One of the two roller tracks in a small vertical positioning stage must be adjustable, to take out play. Design the bar that carries it. Datum: front end of the track's middle line; x away from the slide, y along the track, z toward the plate's ledge. Millimetres.

- Rollers 5 mm in diameter, crossed at 45°, run on two hardened strips 1 × 4.2 × 130, bonded with a 0.05 film.
- The slide's side is at x −0.75.
- The ledge is at z 7, with M4 threads at x 9.25, y 11, 65 and 119; screws come from below.
- Four lugs of the plate, x 9.25–14.25 and 10 long, at y 32, 54, 76 and 98, hold M4 set screws that push toward the slide at z 0.
- M4 screws at x 7.75, z 0 close both track ends.
- Adjustment: at least 0.3 either way.
- A jam pushes the bar outward with 2.5 kN.
- Quantity: 600 a year.

Two things happen to this bar in turn: it is pushed sideways, then clamped. It is milled from aluminium, 13.5 × 16 mm in section and 130 mm long, with the V seat and the clamped face cut in one set-up so that the track stays parallel to the ledge.

The clamp holes are 4.8 mm for M4, which gives 0.4 mm either way. Four notches, 11 mm long, clear the lugs by 0.5 mm at each end. Their floors are where the set screws press, level with the rollers, so the push does not tip the bar. Between a notch floor and the root of the V, 3.7 mm of metal remain.

In a jam, three clamp screws at 3 kN hold 3 × 3 × 0.15 = 1.35 kN by friction. The other 1.15 kN goes to the four set screws, about 290 N each. Counterbores sink the clamp heads 4.5 mm.

The model, in CadQuery:

```python
"""Gib. Origin: front end of the track's middle line. The preload screws push on the floors of its notches; it is then clamped through its clearance holes."""

import math
import cadquery as cq

PLATE_TOP = 35
PITCH = {2: 0.4, 3: 0.5, 4: 0.7}
COUNTERBORE = 8  # for M4
DRILL_POINT = 118
PLATE_W = 75
PLATE_L = 130
PLATE_H = 26
GIB_BEVEL = 0.5
SHOULDER_X = 24
GIB_H = 16
EDGE_X = 32.5
GIB_SCREW_Y = (11, 65, 119)
GIB_HOLE, M4_SINK = 4.8, 4.5  # the gib can be set 0.4 either way
LUG_Y, LUG_L, LUG_T, LUG_PLAY = (32, 54, 76, 98), 10, 5, 0.5  # lugs of the plate that carry the gib's preload screws
END_SCREW_X = 31
END_THREAD = 6.2
NOTCH_FLOOR_X = PLATE_W / 2 - LUG_T - LUG_PLAY
TRACK_Z = 18
ROLLER_D = 5
RACE_T = 1
BOND = 0.05  # film of epoxy under each race
VEE = (ROLLER_D / 2 + RACE_T + BOND) * math.sqrt(2)  # from a track's middle to the root of each V seat
SLIDE_W = 45
TRACK_X = (SLIDE_W / 2 + SHOULDER_X) / 2


def point_of(d):
    """Length of a drill's point."""
    return d / 2 / math.tan(math.radians(DRILL_POINT / 2))


def core_depth(d, depth):
    """How deep the tap drill goes under a blind thread."""
    return depth + 1.6 * PITCH[d]


def tapped(d, depth):
    """The room of a blind thread from y = 0 toward +y, with the tap drill's end."""
    core, end = d - PITCH[d], core_depth(d, depth)
    outline = [(0, 0), (d / 2, 0), (d / 2, depth), (core / 2, depth), (core / 2, end), (0, end + point_of(core))]
    return cq.Workplane("XY").polyline(outline).close().revolve(360, (0, 0), (0, 1))


def vee(root, z, way):
    """Corners of a 90 degree V seat with its root at (root, z), open toward way."""
    return [(root, z), (root + way * VEE, z - way * VEE), (root + way * VEE, z + way * VEE)]


inner, outer, bottom = SHOULDER_X - TRACK_X, PLATE_W / 2 - TRACK_X, PLATE_TOP - PLATE_H - TRACK_Z

seat = cq.Workplane("XZ").polyline(vee(VEE, 0, -1)).close().extrude(-PLATE_L)
notches = (
    cq.Workplane("XY", origin=(NOTCH_FLOOR_X - TRACK_X, 0, bottom))
    .pushPoints([(0, y) for y in LUG_Y])
    .box(LUG_T + LUG_PLAY, LUG_L + 2 * LUG_PLAY, GIB_H, centered=(False, True, False))
)
front_thread = tapped(4, END_THREAD).translate((END_SCREW_X - TRACK_X, 0, 0))
back_thread = front_thread.mirror("XZ", (0, PLATE_L / 2, 0))

gib = (
    cq.Workplane("XZ")
    .moveTo(inner, bottom)
    .rect(outer - inner, GIB_H, centered=False)
    .extrude(-PLATE_L)
    .cut(seat)
    .edges("|Y and >X")
    .chamfer(GIB_BEVEL)
    .cut(notches)
    .copyWorkplane(cq.Workplane("YX", origin=(0, 0, bottom)))
    .pushPoints([(y, EDGE_X - TRACK_X) for y in GIB_SCREW_Y])
    .cboreHole(GIB_HOLE, COUNTERBORE, M4_SINK)
    .cut(front_thread)
    .cut(back_thread)
)

result = gib
```
